Nine coils drive a 48 V servo motor, three in series for each phase. Design one coil, wound directly on its insulated tooth. Radii count from the motor's axis, heights from the end of the steel.

- Winding room: radius 16.6 to 21.0 mm, starting 3.3 mm to each side of the tooth's middle. The neighbour's room begins at a plane 20° from the middle line.
- Steel 44 mm long; a saddle 2.2 mm high with 1.2 mm edges at each end.
- Each turn gives 0.077 V per 1,000 rpm; the coil should give 1.15 V.
- Current: 8 A rms continuously, 48 A for one second.
- Both ends go to 1 mm pins at the rear, radius 22.8 mm, 2.84 mm to each side, above a 6.8 mm high cheek.
- Class F (155 °C), potted.
- 90,000 a year.

Voltage sets the turns: 1.15 / 0.077 = 15. The wire should then be as thick as the room allows. Enamelled copper of 0.8 mm measures 0.87 mm outside, and five rows take 4.35 of the 4.4 mm.

The turns lie in layers of five, four, four and two. The last two nest in the grooves of the layer below, which keeps the coil 0.29 mm short of the neighbour's plane. The first layer bends over the saddle at 1.6 mm to the wire's centre, and each later layer at a wider radius.

About 1.78 m of wire gives 1.78 × 0.0175 / 0.503 = 0.062 ohm, so 8 A make 4 W cold in each coil. That is 16 A/mm², which only works with potting to carry the heat away. At 48 A copper at 20 °C warms by about 46 K a second, and hotter copper faster: from 90 °C the allowed second adds about 65 K, if the copper keeps all its heat, and reaches the 155 °C of class F. The drive must therefore shorten the peak when the winding is already hotter than 90 °C.

Start and finish both leave at the rear, 7.5 mm high, pass over the cheek and hook round their pins, ready for soldering.

The part in FreeCAD (millimetres):

```python
"""Coil."""

import math

import FreeCAD as App
import Part
from FreeCAD import Vector

SHEET = 0.5
SHEETS = 88
STACK_L = SHEETS * SHEET
TOOTH_W = 5.6
SLOT_IN = 16.1  # back of the pole shoe, from the axis
SLOT_OUT = 21.5  # face of the yoke, from the axis
LINER_T = 0.5  # the insulators' slot walls are too thin to mould, and are cut from a profile
SADDLE_H = 2.2  # the end turns bend over this
SADDLE_R = 1.2
CHEEK_H = (6.5, 6.8)  # inner and outer coil support
POST = 2.6  # round each terminal pin
TERMINAL = (1, 9)  # pin for each end of the coil: diameter and length
TERMINAL_X = SLOT_OUT + POST / 2
WIRE = 0.8
WIRE_PITCH = 0.87  # over the enamel
TOP_LAYER = 2 + math.sqrt(3) / 2  # it lies in the grooves of the layer below
TURNS = [(0, 0, 0), (0, 1, 0), (0, 2, 0), (0, 3, 0), (0, 4, 0), (1, 4, 1), (1, 3, 2), (1, 2, 1), (1, 1, 1),
         (2, 1, 2), (2, 2, 3), (2, 3, 3), (2, 4, 3), (TOP_LAYER, 3.5, 4), (TOP_LAYER, 2.5, 4.9)]


def wire_at(layer, row):
    return (SLOT_IN + SLOT_OUT) / 2 + (row - 2) * WIRE_PITCH, TOOTH_W / 2 + LINER_T + (layer + 0.5) * WIRE_PITCH


HOOK = (TERMINAL[0] + WIRE) / 2
COIL_START = (TERMINAL_X, wire_at(*TURNS[0][:2])[1] - HOOK)
LEAD_OUT_Z = CHEEK_H[1] + WIRE / 2 + 0.3  # the coil's start passes over its last turn


def turn_corners():
    """Corners (x, y, z, bend radius) of the fifteen turns; z = 0 is the front of the stack."""
    top, over = STACK_L + LEAD_OUT_Z, SADDLE_H + WIRE_PITCH / 2
    corners = []
    for k, (layer, row, height) in enumerate(TURNS):
        (x, y), bend = wire_at(layer, row), SADDLE_R + WIRE / 2 + layer * WIRE_PITCH
        front = -over - layer * WIRE_PITCH
        come = (STACK_L + over + height * WIRE_PITCH, bend) if k else (top, HOOK)
        go = (STACK_L + over + TURNS[k + 1][2] * WIRE_PITCH, bend) if k + 1 < len(TURNS) else (top, HOOK)
        corners += [(x, y, *come), (x, y, front, bend), (x, -y, front, bend), (x, -y, *go)]
    return corners


def coil_corners():
    """The whole wire: each end is led over the outer cheek and hooked round its terminal pin."""
    (x, y), z, bend = COIL_START, STACK_L + LEAD_OUT_Z, HOOK - 0.02
    hook = [(x - HOOK, y - HOOK), (x + HOOK, y - HOOK), (x + HOOK, y + HOOK)]
    return [*[(u, v, z, bend) for u, v in hook], *turn_corners(), *[(u, -v, z, bend) for u, v in [(x - HOOK, y + HOOK), *hook[::-1]]]]


def rounded_path(corners):
    """Wire through the corners, with an arc of the bend radius at each inner one."""
    points = [Vector(*c[:3]) for c in corners]
    edges = []
    start = points[0]
    for before, corner, after, c in zip(points, points[1:], points[2:], corners[1:-1]):
        radius = c[3]
        back = (before - corner).normalize()
        ahead = (after - corner).normalize()
        half = (math.pi - back.getAngle(ahead)) / 2
        setback = radius * math.tan(half)
        arc_start = corner + back * setback
        arc_end = corner + ahead * setback
        arc_mid = corner + (back + ahead).normalize() * (radius / math.cos(half) - radius)
        edges.append(Part.LineSegment(start, arc_start).toShape())
        edges.append(Part.Arc(arc_start, arc_mid, arc_end).toShape())
        start = arc_end
    edges.append(Part.LineSegment(start, points[-1]).toShape())
    return Part.Wire(edges)


corners = coil_corners()
path = rounded_path(corners)
profile = Part.Wire([Part.makeCircle(WIRE / 2, Vector(*corners[0][:3]), Vector(1, 0, 0))])
coil = path.makePipeShell([profile], True, False)

result = coil
Part.show(result)
```
